The roof of a catch net hangs from two sloping tubes. Along each tube the netting's cut edge carries the roof's weight and would tear cell by cell; this part backs that edge.

- The edge is straight, 418 mm long.
- The netting is 0.5 mm thick with cells of up to 20 mm, and lies flat here.
- A cloth sleeve that holds the tube is sewn along the same edge.
- On the roof side the room is free but for the upper end, where the 1 mm cloth tape of the roof's front edge ends 22 to 26 mm from this edge.
- Load: the roof's weight, an occasional tug by hand, and 2.7 g balls.
- Left and right edges are alike.
- Yearly need: 4,000.

A straight edge needs only a straight strip: 418 x 24 mm, cut from 1 mm heavy fabric on a steel-rule die.

The width comes from the netting. At 24 mm the strip is wider than a 20 mm cell, so wherever the cut falls, the stitches catch at least one complete row of strands as well as the cut ends. A strip narrower than a cell could lie over open mesh and hold only loose ends. At its upper end the strip laps one corner of the front edge's tape by just under 2 mm; both are cloth, and there they are sewn down one over the other.

It runs the full length of the edge, so no part of the netting hangs from the sleeve alone. The strip is twice as thick as the netting and carries the pull along the edge between stitches. It has no holes and no hand, so the same piece serves both sides.

The part in CadQuery (millimetres):

```python
"""Ridge tape."""

import math
import cadquery as cq

CLOTH, TAPE_T, TAPE_W = 0.5, 1, 24
TUBE_D = 16
POCKET_BORE = TUBE_D + 0.2
RIDGE_SLOPE = 22.5
RIDGE_L = 412
ROOF_FALL = 14


def tan(degrees):
    return math.tan(math.radians(degrees))


# The nape, where back, crown and roof meet around the tube, seen from the knee
# with x along the ridge.
reach = POCKET_BORE / 2 + CLOTH
NAPE = (-reach * tan((90 - RIDGE_SLOPE) / 2), reach * tan(ROOF_FALL / 2))

thickness = TAPE_T

result = (
    cq.Workplane("XY")
    .box(RIDGE_L + 6, TAPE_W, thickness, centered=False)
    .translate((NAPE[0], NAPE[1] - TAPE_W, 0))
)
```
